In a small servo, a fixed steel pin carries two gears. Its foot is held in the deck; its free end needs support in the moulded cover, which is made of glass-filled nylon. Design that support.

Measure from the upper end of the top gear. The pin is 1.2 mm in diameter, ground, and ends at +2.0 mm with a 0.25 mm chamfer. The cover has a boss of 3.8 mm around it, its face at +0.35 mm; the boss's hole will be moulded to suit you. The gear turns at up to about 900 rpm and may rise against your part, but by no more than 0.1 mm. A wheel on the next pin passes underneath with its top at -0.2 mm.

At stall the pin's end pushes sideways with up to 40 N. The cover is lowered blind and may arrive 0.15 mm off centre. The gear teeth are fine, so the pin must hardly move. 100,000 a year.

A moulded hole would neither hold a close fit on the pin nor stand a gear rubbing on its face. A turned brass bush does both.

The bore is sized with a broach to 1.205 mm, which leaves 0.005 mm of play. The shank, knurled to 2.12 mm, presses into a 2.1 mm hole and leaves 0.85 mm of nylon around it. It also spreads the 40 N over 2.1 mm of width instead of the pin's 1.2 mm.

A flange, 2.7 mm in diameter and 0.3 mm thick, sits against the boss. It stops the bush from being pushed in and is the gear's thrust face, with 0.05 mm of float left. The whole bush is 2.1 mm long, so it covers the pin to its tip.

At the flange the bore opens to 1.8 mm. That 0.3 mm lead-in catches the pin when the cover comes down 0.15 mm off. The far end has a 0.1 mm chamfer for pressing.

CAD program (build123d, mm):

```python
"""Pin bush. z = 0 is the flange's thrust face, at +0.05 mm from the gear's upper end; +z points into the cover."""

from collections import namedtuple
from build123d import *

EDGE, LEAD_IN = 0.1, 0.3
OUTPUT_X = 8.6
LAST_CENTRES = 5.5
PIN_CENTRES = 5.15
Pin = namedtuple("Pin", "x d z length")
PIN_B = Pin(OUTPUT_X - LAST_CENTRES, 1.4, 18.4, 15)
PIN_A = Pin(PIN_B.x - PIN_CENTRES, 1.2, 19, 11)
BUSH_PLAY = 0.005
BUSH_D, BUSH_L, BUSH_FLANGE_D, BUSH_FLANGE_H, BUSH_PRESS = 2.1, 2.1, 2.7, 0.3, 0.02  # the shank is knurled
UP = (Align.CENTER, Align.CENTER, Align.MIN)
pin = PIN_A

with BuildPart() as part:
    Cylinder(BUSH_FLANGE_D / 2, BUSH_FLANGE_H, align=UP)
    Cylinder((BUSH_D + BUSH_PRESS) / 2, BUSH_L, align=UP)
    chamfer(part.edges().group_by(Axis.Z)[-1], EDGE)
    with Locations(Rot(180, 0, 0)):
        CounterSinkHole((pin.d + BUSH_PLAY) / 2, pin.d / 2 + LEAD_IN, counter_sink_angle=90)

result = part.part
```
